- Job: one of two side plates at the root of a crawler's lifting boom. They join the boom's upper and lower members to its pivot, and take the lift cylinder.
- Datum: the pivot's axis; x ahead, z up.
- Pivot tube: 50.8 mm diameter, through both plates.
- Cylinder pin: 25 mm, at x 94, z −56; the cylinder's eye lies between the plates.
- Upper rail: 25.4 mm square, centred on z 0, from x 36.
- Lower box: 50.8 mm high, centred on z −156, from x 131.
- Both members lie against the plate's inner face, 38.1 mm from the boom's middle.
- Room: the boom rises through a slot whose sides are 56 mm from the middle.
- Load: 34.4 kN from the cylinder at peak pressure, half to each plate.
- Ten a year.

Each plate takes 17.2 kN at the cylinder pin. In 12.7 mm S355 the pin's bearing pressure is 17,200 / (25 × 12.7) = 54 MPa. The plate's outer face then lies 50.8 mm from the middle, 5.2 mm clear of the slot.

One laser-cut outline links all four neighbours. A round ear of 34 mm radius surrounds the pivot tube. The top edge runs at z 13, level with the rail. A foot reaches ahead to x 231, so it laps the lower box by 100 mm and gives long side welds. Its corners are rounded, and the inner one between upright and foot has a 20 mm radius to soften the change of section.

The tube's hole is 51.1 mm, to slip on before welding. The cylinder pin's holes are reamed in line once the boom is welded, because welding would pull finished holes out of line. Cut at the finished 25 mm, they would leave nothing to ream, so the laser cuts them at 23 mm, which leaves 1 mm a side. That is too much for a reamer, which would also follow the pulled holes: after welding, a boring bar first opens both in line to 24.7 mm, and the reamer takes the last 0.3 mm. The same plate serves both sides.

CAD program (CadQuery, mm):

```python
"""Heel plate, drawn flat about the pivot's axis: the brief's z is y here, and the thickness runs up from z = 0."""

import cadquery as cq

THICK = 12.7
WELD_PLAY = 0.3  # of a bar or tube in the hole that it is welded into
LIFT = cq.Vector(1114, 630)
LIFT_EYE = cq.Vector(1208, 574)
PIVOT_D = 50.8
BUSH = (25, 32, 25)
PIN_D = BUSH[0]
BORE_STOCK = 1  # a side, left in the cylinder pin's hole for boring and reaming after welding
HEEL_EAR_R, HEEL_OUTLINE = 34, ((0, 13), (118, 13, 5), (118, -95, 20), (231, -140, 8), (231, -178, 8), (85, -178, 40), (-18, -22))  # from the pivot's axis: x, z, radius


def outline(*corners):
    """A polygon plate; a third number rounds that corner."""
    plate = cq.Workplane("XY").polyline([c[:2] for c in corners]).close().extrude(THICK)
    for x, y, *radius in corners:
        if radius:
            corner = cq.selectors.NearestToPointSelector((x, y, THICK / 2))
            plate = plate.edges("|Z").edges(corner).fillet(radius[0])
    return plate


heel = (
    outline(*HEEL_OUTLINE)
    .union(cq.Workplane("XY").circle(HEEL_EAR_R).extrude(THICK))
    .faces(">Z")
    .workplane(origin=(0, 0, 0))
    .hole(PIVOT_D + WELD_PLAY)
    .pushPoints([(LIFT_EYE - LIFT).toTuple()])
    .hole(PIN_D - 2 * BORE_STOCK)
)

result = heel
```
